Something must keep a small motor pulled into its gearbox, and it should go on by hand in a moment, 500,000 times a year. With the motor's front face as zero, its cap ends at 25 mm, measures 20 × 15 mm and carries a 10 mm round boss, 2.2 mm high, with one flat 3.5 mm from the axis; on each of the two flat sides the gearbox has a hook 5 mm wide, standing on a face 9 mm from the axis, with its catching edge at 5.7 mm and 1.3 mm of room under a lip that points forward. Live solder tags lie along the flat side opposite the boss's flat, at 21.7 mm, reaching 7.7 mm from the axis in the middle and folding outward beyond 5 mm to each side.

The fastener has to stretch over two hooks and pass close to live tags, so it is soft PVC, which is elastic and insulates. It lies flat when made: one stroke of a steel-rule die cuts it from 1 mm sheet, and it bends over the cap when fitted.

A 15 mm ring goes round the cap's boss with 0.3 mm of play, and the boss's flat stops it turning. The legs are 7.5 mm wide, so they run between the folded ends of the tags and bow over the rest.

Each end widens to 11 mm around a 5.6 × 3.4 mm window for the hook. The window's edge falls 0.6 mm short of the hook, so each leg stays stretched by about 3% and pulls the motor home. The 1 mm sheet fits the 1.3 mm under the lip.

CAD program (OpenSCAD, mm):

```openscad
// Motor strap. A ring round the cap's boss, two legs, and a window at each end for the hooks; drawn bent as when fitted, but not yet stretched.
//
// z runs from the motor's front face to its cap, and the tags are at +x. Sizes that end in _X count from the wheels' axle, 25.7 mm ahead of that face.

$fn = 96;
eps = 0.01;

HOOK_X = 31.4;
MOTOR_X = 25.7;
MOTOR_D = 20;
MOTOR_FLATS = 15;
MOTOR_LENGTH = 25;
CAP_BOSS_D = 10;
CAP_BOSS_FLAT = 3.5;
STRAP_THICK = 1;
STRAP_WIDTH = 7.5;
STRAP_RING_D = 15;
// as it lies: radius over the cap's edge, room beside the cap, and the legs' angle
STRAP_BEND = 3;
STRAP_BOW = 0.9;
STRAP_SPLAY = 2.5;
STRAP_HEAD_WIDTH = 11;
STRAP_END_X = 28.8;
STRAP_HEAD_X = 37.6;
STRAP_WINDOW = [5.6, 3.4];
WINDOW_CORNER = 0.5;
STRAP_CORNER = 0.8;
STRAP_PLAY = 0.3;
STRAP_STRETCH = 0.6;  // each leg is so much short of its hook, and pulls the motor into the gearbox

end = STRAP_END_X - MOTOR_X;
head = STRAP_HEAD_X - MOTOR_X;

// A rectangle with round corners, centred on x, that stands on y = 0.
module rounded_rectangle(size, corner) {
    translate([-size[0] / 2, 0])
        offset(r = corner) offset(delta = -corner) square(size);
}

module cap_boss_outline(play = 0) {
    intersection() {
        circle(d = CAP_BOSS_D + play);
        translate([-CAP_BOSS_FLAT - play / 2, -CAP_BOSS_D])
            square(2 * CAP_BOSS_D);
    }
}

// The room inside the strap, grown by thick: over the cap, down past the tags and on to the gearbox's faces that carry the hooks.
// The legs run on by extra below their ends.
module strap_side_view(thick, extra) {
    at_end = MOTOR_FLATS / 2 + STRAP_BOW + (MOTOR_LENGTH - end) * tan(STRAP_SPLAY) + thick;
    at_foot = at_end + extra * tan(STRAP_SPLAY);
    bend = STRAP_BEND + thick;
    bend_z = MOTOR_LENGTH + thick - bend;
    bend_x = at_end - (bend_z - end) * tan(STRAP_SPLAY) - bend / cos(STRAP_SPLAY);
    steps = $fn / 4;
    turn = (90 - STRAP_SPLAY) / steps;
    polygon(concat(
        [[-at_foot, end - extra], [at_foot, end - extra]],
        [for (i = [0:steps]) let (a = STRAP_SPLAY + i * turn)
            [bend_x + bend * cos(a), bend_z + bend * sin(a)]],
        [for (i = [0:steps]) let (a = 90 + i * turn)
            [-bend_x + bend * cos(a), bend_z + bend * sin(a)]]
    ));
}

module strap_face() {
    difference() {
        union() {
            translate([0, end])
                rounded_rectangle([STRAP_HEAD_WIDTH, head - end], STRAP_CORNER);
            translate([-STRAP_WIDTH / 2, end + STRAP_CORNER])
                square([STRAP_WIDTH, 2 * MOTOR_LENGTH]);
        }
        translate([0, HOOK_X - MOTOR_X + STRAP_STRETCH])
            rounded_rectangle(STRAP_WINDOW, WINDOW_CORNER);
    }
}

module strap() {
    difference() {
        intersection() {
            union() {
                rotate([90, 0, 90])
                    linear_extrude(2 * MOTOR_D, center = true) strap_face();
                translate([0, 0, head])
                    cylinder(d = STRAP_RING_D, h = 2 * MOTOR_LENGTH - head);
            }
            // cut flat from sheet; it takes this bow when it is hooked on
            rotate([90, 0, 0])
                linear_extrude(2 * STRAP_RING_D, center = true)
                    difference() {
                        strap_side_view(STRAP_THICK, 1);
                        strap_side_view(0, 2);
                    }
        }
        translate([0, 0, MOTOR_LENGTH - STRAP_THICK])
            linear_extrude(2 * STRAP_THICK + eps) cap_boss_outline(STRAP_PLAY);
    }
}

strap();
```
